This piece joins the air hose to the foot of a hand-held spray gun. Take the flat face of the gun's port as datum.

1. Inward, the aluminium body is tapped M12 x 1 for 13.5 mm, in an 11 mm hole that is 16 mm deep. Air leaves the bottom of this hole by a 4.5 mm drilling, so leave room there.
2. The port's face is spot-faced to 20 mm.
3. Outward, it takes a standard hose nut: G1/4 male thread (13.16 mm, 19 threads an inch) with a 60 degree internal seat to BS 5200.
4. Air is at 2 bar in use and 7 bar at worst. The hose drags and twists on the joint, and the nut is done up by spanner.
5. It is handled daily and wiped with thinner.
6. Yearly need: 20,000.

The piece is a double-ended stud with a hexagon between, so I turn it from 14 mm hexagon brass bar, the first whole size that clears the 13.16 mm hose thread. The flats come with the bar. They are 5.5 mm long and let a second spanner hold the nipple while the hose nut is tightened. Nickel plating protects the brass from handling.

The inner M12 x 1 end is 12 mm long and leaves 4 mm of the hole free for air to reach the drilling. Its thread stops at a 1.5 mm relief so that the hexagon seats flat. A parallel thread and two bare metal faces don't hold air, so the M12 thread is assembled with anaerobic adhesive. This seals it and locks it against the hose's twist and the undoing of the nut.

The G1/4 end is 9 mm long. Its 60 degree seat opens from the bore to 10.4 mm at the tip.

The 6.5 mm bore has 33 mm², twice the area of the 4.5 mm drilling, so it doesn't throttle the gun. It still leaves 2 mm of wall at the M12 relief.

The part in CadQuery (millimetres):

```python
"""Inlet nipple."""

import cadquery as cq
from math import cos, radians, tan


def sink(wide, narrow=0, point=140):
    """How deep a drill's point is between two diameters."""
    return (wide - narrow) / 2 / tan(radians(point / 2))


# male threads along Z: d, pitch, tip, shoulder
INLET_STUD, INLET_AF, INLET_BORE_D, HOSE_STUD = (12, 1, -12, 0), 14, 6.5, (13.16, 1.337, 14.5, 5.5)  # the hose's end is G1/4
INLET_TIP = INLET_STUD[2]
HOSE_TIP, HOSE_SHOULDER = HOSE_STUD[2:]
HOSE_CONE_D = 10.4  # the 60 degree seat of a G1/4 hose nut, BS 5200
HOSE_CONE_Z = HOSE_TIP - sink(HOSE_CONE_D, INLET_BORE_D, 60)


def turned(corners):
    """A half section of (radius, z) corners, revolved about Z."""
    return cq.Workplane("XZ").polyline(corners).close().revolve(360, (0, 0, 0), (0, 1, 0))


def stud(thread, relief=0):
    """The corners of a male thread, from its chamfered tip to the relief at its shoulder."""
    d, pitch, tip, shoulder = thread
    way, root = (1 if shoulder > tip else -1), d / 2 - 0.75 * pitch
    end = shoulder - way * (relief or 1.5 * pitch)
    return [(root, tip), (d / 2, tip + way * 0.75 * pitch), (d / 2, end), (root, end), (root, shoulder)]


def hex_blank(af, start, end):
    """The corners of a hexagon's turned outline, chamfered at both ends."""
    return [(af / 2 - 0.2, start), (0.6 * af, start + 0.06 * af), (0.6 * af, end - 0.06 * af), (af / 2 - 0.2, end)]


def hexagon(af, start, end):
    return cq.Workplane("XY", origin=(0, 0, start)).polygon(6, af / cos(radians(30))).extrude(end - start)


nipple = turned([(INLET_BORE_D / 2, INLET_TIP), *stud(INLET_STUD), *hex_blank(INLET_AF, 0, HOSE_SHOULDER), *stud(HOSE_STUD, 2)[::-1],
                 (HOSE_CONE_D / 2, HOSE_TIP), (INLET_BORE_D / 2, HOSE_CONE_Z)])

# both threads are slimmer than the hexagon, so it only trims the blank
result = nipple.intersect(hexagon(INLET_AF, INLET_TIP - 1, HOSE_TIP + 1))
```
